This is the lowest length of the white skin behind a display figure's shin, needed 12 times a year and seen from close by. From the ankle axis and the axis of the 40 mm square post inside it: the next length joins it 136 mm up, about 77 mm wide there and reaching 47 mm back, with two 4 mm pegs 2.5 mm long, 6 mm behind the axis and 29.5 mm to either side; the front skin meets it on a plane 4 mm ahead of the axis, and one screw of 2.9 mm a side comes from there, 72 mm up and 27.5 mm out, reaching 9 mm in. A 12 mm cable bundle runs 30 mm behind the axis, but about 35 mm behind it at the hem, where it comes up from the foot. The foot's skin ends about 9 mm below the ankle axis at the back and 25 mm below it at the sides. The only loads are handling and knocks.

Nothing here carries weight, so surface and fit decide. Resin printing gives a skin that needs little sanding, and no mould would pay at this volume. The wall is 3 mm and passes about 5 mm behind the cable bundle. At the hem the bundle leans back until it all but touches the wall; it has 9 mm free toward the post there, so press it forward as the skin goes on.

The upper end has a 3 mm inward flange, left open round post and cable. It gives the glue a wide face. One peg enters a 4.2 mm hole and the other a 4.2 x 5.4 mm slot, so an error in their pitch can't hold the joint open. The lengths are glued raw, then filled and painted together, which hides the line.

The side screws cut their own thread in bosses that merge with the wall. Their pilot holes run out through the skin as slits. A 2.5 x 12 mm tie slot goes through each side low down, and the hem is curved to follow the ankle.

The part in build123d (millimetres):

```python
"""Lower calf shell."""

import math
from collections import namedtuple
from functools import cache
from itertools import accumulate
from build123d import *

RIGHT, LEFT = -1, 1
SIDES = (RIGHT, LEFT)
X, Y, Z = Vector(1, 0, 0), Vector(0, 1, 0), Vector(0, 0, 1)
CUT = Mode.SUBTRACT
WALL = 3
SEAM = 0.3
LEAD_IN = 0.5
POST = 40
SHIN_CABLE_WAY = -40
SHIN_SEAM, SHIN_SPLITS = 4, (136, 280)  # the shells are printed in three lengths, pegged and glued, then filled and painted as one
SHIN_PEG, SHIN_PEGS = (4, 2.5), [[(12, 29), (-6, 29.5)], [(30, 42), (-15, 42)]]  # at each joint, x and y of a pair in the shin and a pair in the calf
PEG_PLAY, SHELL_PLAY = 0.2, 0.4  # round a peg or pin in its print; more round the screws of a glued shell
PEG_FLOAT = 0.6  # one peg of each pair meets a slot that lets their pitch stray so far
TIE_SLOT = (2.5, 12, -31, 38)  # low in the calf: width, height, x and z
SHIN_ROWS = [(-16, -42, 38, 33, 2.4), (20, -45, 42, 34, 2.4), (80, -45, 41, 34, 2.4), (130, -47, 44, 38, 2.4), (180, -58, 52, 46, 2.3), (230, -64, 64, 53, 2.3),
             (280, -63, 75, 56, 2.3), (330, -53, 81, 55, 2.5), (365, -38, 83, 54, 2.8), (395, -21, 83, 54, 3.2), (432, -15, 81, 54, 3.2)]
SHIN_OUTLINE = [(-90, 2), (-40, -2, 30), (-10, -11, 30), (15, -9, 30), (55, 26), (110, 26), (110, 401), (76, 401, 40), (34, 430, 40), (6, 418, 20), (-8, 406, 5), (-10, 388, 3), (-90, 388)]
SEAT_PLAY = 0.02
WORLD = Location()
FLIP_X = Rot(180, 0, 0)
Row = namedtuple("Row", "kind d length grip well seats nut scallop")
BUTTON = "Button screw"
SUNK = "Countersunk screw"
TAPPING = "Tapping screw"
DOWEL = "Dowel"
PITCH = {2.9: 1, 3: 0.5, 4: 0.7, 5: 0.8, 6: 1, 8: 1.25, 10: 1.5}
CLEARANCE = {2.9: 3.4, 3: 3.4, 4: 4.5, 5: 5.5, 6: 6.6, 8: 9, 10: 11}
COUNTERBORE = {2.9: 6.5, 3: 6.5, 4: 8, 5: 10, 6: 11}
PILOT_HOLE, RUN_OUT_W, BOSS_R, DEEP = 2.4, 4, 5.2, 90


def row(kind, d, length, grip, way, points, well=0, both=False, nut=False, scallop=None):
    """Screws whose heads bear at the points and face that way; grip is what they clear before the thread; both repeats them across y = 0.
    scallop: beside a shell's wall, the direction in which boss and well run out through it."""
    seats = [(Vector(p), way) for p in points]
    seats += [(Vector(p.X, -p.Y, p.Z), Vector(w.X, -w.Y, w.Z)) for p, w in seats if both]
    return Row(kind, d, length, grip, well, [Location(Plane(p, x_dir=scallop and (math.copysign(scallop.X, p.X), math.copysign(scallop.Y, p.Y), scallop.Z), z_dir=w)) for p, w in seats], nut, bool(scallop))


SHIN_SCREWS = row(BUTTON, 3, 12, 8, X, [(POST / 2 + 8, 12, z) for z in (90, 168, 245)], DEEP, both=True)
CALF_SCREWS = row(TAPPING, 2.9, 19, 10, X, [(SHIN_SEAM + 10, y, z) for y, z in ((27.5, 72), (43, 203), (46, 345))], DEEP, both=True, scallop=Y)


def side(y):
    """For sketches in x and z, extruded toward -y."""
    return Plane((0, y, 0), x_dir=X, z_dir=-Y)


def outline(points):
    """A closed outline through the points; a third number rounds that corner."""
    ends, edges = [], []
    for before, here, after in zip(points[-1:] + points, points, points[1:] + points[:1]):
        p = Vector(here[:2])
        a, b = (Vector(before[:2]) - p).normalized(), (Vector(after[:2]) - p).normalized()
        if len(here) == 2:
            ends.append((p, p))
            continue
        half = math.radians(a.get_angle(b)) / 2
        ends.append((p + a * here[2] / math.tan(half), p + b * here[2] / math.tan(half)))
        edges.append(Edge.make_three_point_arc(ends[-1][0], p + (a + b).normalized() * (here[2] / math.sin(half) - here[2]), ends[-1][1]))
    edges += [Edge.make_line(a[1], b[0]) for a, b in zip(ends, ends[1:] + ends[:1])]
    face = Face(Wire(edges))
    return face if face.normal_at().Z > 0 else -face


def through(points, reach=200):
    """A side view, drawn out through the whole width."""
    return Solid.extrude(side(reach) * outline(points), -Y * 2 * reach)


def slab(x=(-400, 400), y=(-400, 400), z=(-900, 900)):
    return Solid.make_box(*(max(v) - min(v) for v in (x, y, z)), Plane((min(x), min(y), min(z))))


def turned(points):
    """Revolves (radius, z) about z; a third number chamfers that corner."""
    corners = []
    for before, here, after in zip(points[-1:] + points, points, points[1:] + points[:1]):
        p = Vector(here[:2])
        corners += [p] if len(here) == 2 else [p + (Vector(q[:2]) - p).normalized() * here[2] for q in (before, after)]
    return Solid.revolve(side(0) * Face(Wire.make_polygon(corners)), 360, Axis.Z)


def tube(inner, outer, z0, z1):
    return turned([(inner, z0), (outer, z0), (outer, z1), (inner, z1)])


def section(z, x0, x1, half, n, relief=()):
    """A closed curve round z. n: 2 is an ellipse, 4 nearly square. relief raises or sinks its front."""
    count, points = (64 if len(relief) > 4 else 32 if relief else 20), []
    for k in range(count):
        t = 2 * math.pi * (k + 0.5) / count - math.pi
        t -= 0.7 * math.sin(t) * (len(relief) > 4)
        r = (abs(math.cos(t)) ** n + abs(math.sin(t)) ** n) ** (-1 / n)
        x, y = (x0 + x1) / 2 + (x1 - x0) / 2 * r * math.cos(t), half * r * math.sin(t)
        for at_y, at_z, wide, up, down, high in relief if math.cos(t) > 0 else ():
            x += high * math.exp(-(((abs(y) - at_y) / wide) ** 2) - ((z - at_z) / (up if z > at_z else down)) ** 2) * min(1, 3 * math.cos(t))
        points.append(Vector(x, y, z))
    return Wire([Edge.make_spline(points, periodic=True, parameters=list(range(count + 1)))])


def closing(end, depth, narrow):
    """Rows that close an end over depth; narrow is 1 for a dome and less for a barrel."""
    z, x0, x1, half, n = end
    mid = (x0 + x1) / 2
    return [(z + depth * (1 - math.sqrt(1 - f * f)), mid + (x0 - mid) * f, mid + (x1 - mid) * f, half * (1 - narrow * (1 - f)), n) for f in (0.15, 0.3, 0.5, 0.7, 0.85, 0.95, 1)]


def even(rows, step):
    """Rows at even steps, on curves that pass through the given ones and never overshoot them."""
    steps = [math.hypot(b[0] - a[0], max(abs(v - u) for u, v in zip(a[1:4], b[1:4]))) for a, b in zip(rows, rows[1:])]
    rates = [[(v - u) / h for u, v in zip(a, b)] for a, b, h in zip(rows, rows[1:], steps)]
    slopes = [rates[0], *([2 * p * q / (p + q) if p * q > 0 else 0 for p, q in zip(a, b)] for a, b in zip(rates, rates[1:])), rates[-1]]
    starts, count, out = [0, *accumulate(steps)], max(round(sum(steps) / step), 12), []
    for i in range(count + 1):
        s = i * starts[-1] / count
        k = max(k for k in range(len(steps)) if starts[k] <= s)
        t, h = (s - starts[k]) / steps[k], steps[k]
        out.append([(1 + 2 * t) * (1 - t) ** 2 * a + t * (1 - t) ** 2 * h * p + t * t * (3 - 2 * t) * b + t * t * (t - 1) * h * q for a, b, p, q in zip(rows[k], rows[k + 1], slopes[k], slopes[k + 1])])
    return out


def body(rows, wall=0, start=None, end=None, relief=(), step=18, past=1):
    """A smooth solid along z. start, end: (depth, narrow) closes that end. With wall: the room inside, which runs past an open end."""
    if wall:
        pairs = list(zip(rows[:1] + rows, rows[1:] + rows[-1:]))
        rows = [(r[0], *(r[i] + sign * wall * math.hypot(1, (b[i] - a[i]) / (b[0] - a[0])) for i, sign in ((1, 1), (2, -1), (3, -1))), r[4]) for r, (a, b) in zip(rows, pairs)]
    for way, how in ((1, start), (-1, end)):
        first, *rest = rows[::way]
        first = (first[0] + way * (wall if how else -past * bool(wall)), *first[1:])
        rows = ((closing(first, way * (how[0] - wall), how[1]) if how else [first]) + rest)[::way]
    return Solid.make_loft([section(*r, relief) for r in even(rows, step)])


def scallop(r, foot):
    """A round-nosed slot along z that is open toward +x."""
    return Solid.extrude(Pos(0, 0, foot) * Face(Wire([Edge.make_three_point_arc((0, r), (-r, 0), (0, -r)), *Wire.make_polygon([(0, -r), (20, -r), (20, r), (0, r)], close=False).edges()])), Z * (DEEP - foot))


def holes(*rows):
    """Cuts the rows' counterbores, clearance holes and threads from the piece in hand."""
    tools = []
    for r in rows:
        if r.kind == DOWEL:
            loose, top, floor = (r.d + SEAT_PLAY) / 2, r.well + 1, -r.length - 1
            tools += [turned([(0, top), (loose, top), (loose, -r.grip), (r.d / 2, -r.grip), (r.d / 2, floor), (0, floor - 0.3 * r.d)]).moved(seat) for seat in r.seats]
            continue
        clear, pitch, tip = CLEARANCE[r.d] / 2, PITCH[r.d], -r.length - 2 * PITCH[r.d]
        if r.kind == SUNK:
            steps = [(1.12 * r.d + 0.8, 0.8), (clear, clear - 1.12 * r.d)]
        else:
            steps = [(COUNTERBORE[r.d] / 2, r.well), (COUNTERBORE[r.d] / 2, 0), (clear, 0)] if r.well and not r.scallop else [(clear, 0.5)]
        steps.append((clear, -r.grip))
        if r.kind == TAPPING:
            steps += [(PILOT_HOLE / 2, -r.grip), (PILOT_HOLE / 2, tip)]
        elif not r.nut:
            steps += [(r.d / 2, -r.grip), (r.d / 2, tip), ((r.d - pitch) / 2, tip), ((r.d - pitch) / 2, tip - 2 * pitch)]
        tool = turned([(0, steps[0][1]), *steps, (0, steps[-1][1])])
        tool = tool.moved(Rot(0, 0, 37)) + scallop(COUNTERBORE[r.d] / 2, 0) if r.scallop else tool.moved(Rot(0, 0, 37))
        tools += [tool.moved(seat) for seat in r.seats]
    add(tools, mode=CUT)


def bosses(screws, depth=None):
    """Pillars round a row's screws, from the face that they bear on out through a shell's wall."""
    foot = -(depth or screws.grip)
    boss = scallop(BOSS_R, foot) if screws.scallop else tube(0, BOSS_R, foot, DEEP).moved(Rot(0, 0, 53))
    return [boss.moved(seat) for seat in screws.seats]


def run_outs(screws):
    """Beyond a row's tips its pilot holes run out through the shell as slits."""
    return [scallop(RUN_OUT_W / 2, screws.length + 1).moved(seat * FLIP_X) for seat in screws.seats]


@cache
def shin_shell():
    with BuildPart() as room:
        add(body(SHIN_ROWS, WALL))
        add([slab(z=(z - WALL, z + WALL)) - slab((SHIN_CABLE_WAY, POST / 2 + SEAM), (-POST / 2 - SEAM, POST / 2 + SEAM)) for z in SHIN_SPLITS], mode=CUT)
        add(bosses(SHIN_SCREWS) + bosses(CALF_SCREWS, DEEP), mode=CUT)
    with BuildPart() as part:
        add(body(SHIN_ROWS))
        add(room.part, mode=CUT)
        add(through(SHIN_OUTLINE), mode=Mode.INTERSECT)
        holes(SHIN_SCREWS, CALF_SCREWS)
        add([tube(0, (CLEARANCE[SHIN_SCREWS.d] + SHELL_PLAY) / 2, -SHIN_SCREWS.grip, 0).moved(seat) for seat in SHIN_SCREWS.seats] + run_outs(CALF_SCREWS), mode=CUT)
        with BuildSketch(side(0)):
            with Locations(TIE_SLOT[2:]):
                SlotOverall(TIE_SLOT[1], TIE_SLOT[0], rotation=90)
        extrude(amount=60, both=True, mode=CUT)
    return part.part


way = -1
k = 0

d, length = SHIN_PEG
places = [Pos(x, s * y, z) * turn for z, pairs, turn in zip(SHIN_SPLITS, SHIN_PEGS, (FLIP_X, WORLD)) for x, y in pairs for s in SIDES if way * (x - SHIN_SEAM) > 0]
with BuildPart() as part:
    add(shin_shell())
    add(slab((SHIN_SEAM, way * 200), z=(-100, *SHIN_SPLITS, 500)[k:k + 2]), mode=Mode.INTERSECT)
    if k == 1:
        add([turned([(0, 0), (d / 2, 0), (d / 2, length, LEAD_IN), (0, length)]).moved(at) for at in places])
    else:
        hole, slot = places[k:k + 2]
        with BuildSketch(hole):
            Circle((d + PEG_PLAY) / 2)
        with BuildSketch(slot):
            SlotCenterToCenter(2 * PEG_FLOAT, d + PEG_PLAY, rotation=90)
        extrude(amount=WALL, mode=CUT)

result = part.part
```
